On the right of a glue robot's bridge stands an open channel with screw heads and a 5 mm motor lead in it. It needs closing, and the closing piece also holds one end of the beam's front cover.

Datum: x = 0 at the channel's open edge, y from the deck's front edge, z from the bench.

- The channel runs from y 390 to 480 and z 30 to 473. Its flanges are 10 mm wide, with M4 threads at y 395 and 475, z 60, 240 and 424.
- The beam's cover lies against the front face, y 390, with 4.5 mm holes at x 4, z 409 and 439. It hangs about 4 N on this end.
- A top plate has 3.4 mm holes at x 4, y 395 and 475.
- Nothing may stand proud to catch a sleeve. Leads must be reachable for service.
- Yearly need: 300.

Strength hardly matters at 4 N. What decides the shape is the need for threads in the front and top edges, which bent sheet cannot give.

I extrude a shallow tray section in 6063-T6, 90 mm wide and 8 mm deep, with a 3 mm wall. Its two edges stay solid, 10 mm wide, and match the channel's flanges. An M4 thread in the middle of the 8 mm edge has 2 mm of metal on each side. The front edge takes the beam cover's two screws, and the top end takes two M3 for the plate.

The hollow between the edges adds 5 mm of depth to the cable way. Six M4 screws hold the cover; their heads sink 4.3 mm into the solid edges, so the outside is smooth. At 443 mm it is sawn to the channel's length, and its open edges are broken on the mill.

CAD program (build123d, mm):

```python
"""Right column cover."""

from build123d import *

PITCH = {3: 0.5, 4: 0.7, 5: 0.8, 8: 1.25}
CLEAR = {3: 3.4, 4: 4.5, 5: 5.5, 8: 9}
COUNTERBORE = {3: 6.5, 4: 8, 5: 10}
SINK = {3: 3.2, 4: 4.3, 5: 5.2}
COLUMN_Y, COLUMN_D, COLUMN_Z, COLUMN_TOP = 390, 90, 30, 473
COLUMN_FLANGE = 10
SHELL_T = 8
SHELL_WALL = 3
SHELL_SCREW_Y, SHELL_SCREW_Z = (COLUMN_Y + COLUMN_FLANGE / 2, COLUMN_Y + COLUMN_D - COLUMN_FLANGE / 2), (60, 240, 424)
BEAM_BACK = COLUMN_Y + COLUMN_D
FASCIA_SCREW_Z = (409, 439)
EAST = (1, 0, 0)
BACK = (0, 1, 0)
FRONT = (0, -1, 0)
UP = (0, 0, 1)
BELOW = (Align.CENTER, Align.CENTER, Align.MAX)


def facing(point, way=UP, across=None):
    """A place whose z points along way."""
    return Plane(point, across or (BACK if abs(way[0]) > 0.5 else EAST), way).location


def on(way, points):
    """Places on a face that looks along way."""
    return Locations(*[facing(point, way) for point in points])


def patch(x, y, mode=Mode.ADD, r=0):
    """A rectangle between two values of each coordinate."""
    with Locations((sum(x) / 2, sum(y) / 2)):
        size = abs(x[1] - x[0]), abs(y[1] - y[0])
        RectangleRounded(*size, r, mode=mode) if r else Rectangle(*size, mode=mode)


def drilled(d, depth):
    Cylinder(d / 2, depth, align=BELOW, mode=Mode.SUBTRACT)


def tapped(m, depth):
    """A blind thread, with its core hole three pitches deeper."""
    drilled(m, depth)
    drilled(m - PITCH[m], depth + 3 * PITCH[m])


def counterbored(m, depth, sink=None):
    drilled(CLEAR[m], depth)
    drilled(COUNTERBORE[m], sink or SINK[m])


def shell_section():
    with BuildSketch() as section:
        patch((0, SHELL_T), (COLUMN_Y, BEAM_BACK), r=0.6)
        patch((-2, SHELL_T - SHELL_WALL), (COLUMN_Y + COLUMN_FLANGE, BEAM_BACK - COLUMN_FLANGE), Mode.SUBTRACT, r=1)
    return section.sketch


with BuildPart() as cover:
    extrude(Plane.XY.offset(COLUMN_Z) * shell_section(), COLUMN_TOP - COLUMN_Z)
    with on(EAST, [(SHELL_T, y, z) for y in SHELL_SCREW_Y for z in SHELL_SCREW_Z]):
        counterbored(4, SHELL_T)
    with on(FRONT, [(SHELL_T / 2, COLUMN_Y, z) for z in FASCIA_SCREW_Z]):
        tapped(4, 7.5)
    with on(UP, [(SHELL_T / 2, y, COLUMN_TOP) for y in SHELL_SCREW_Y]):
        tapped(3, 8)

result = cover.part
```
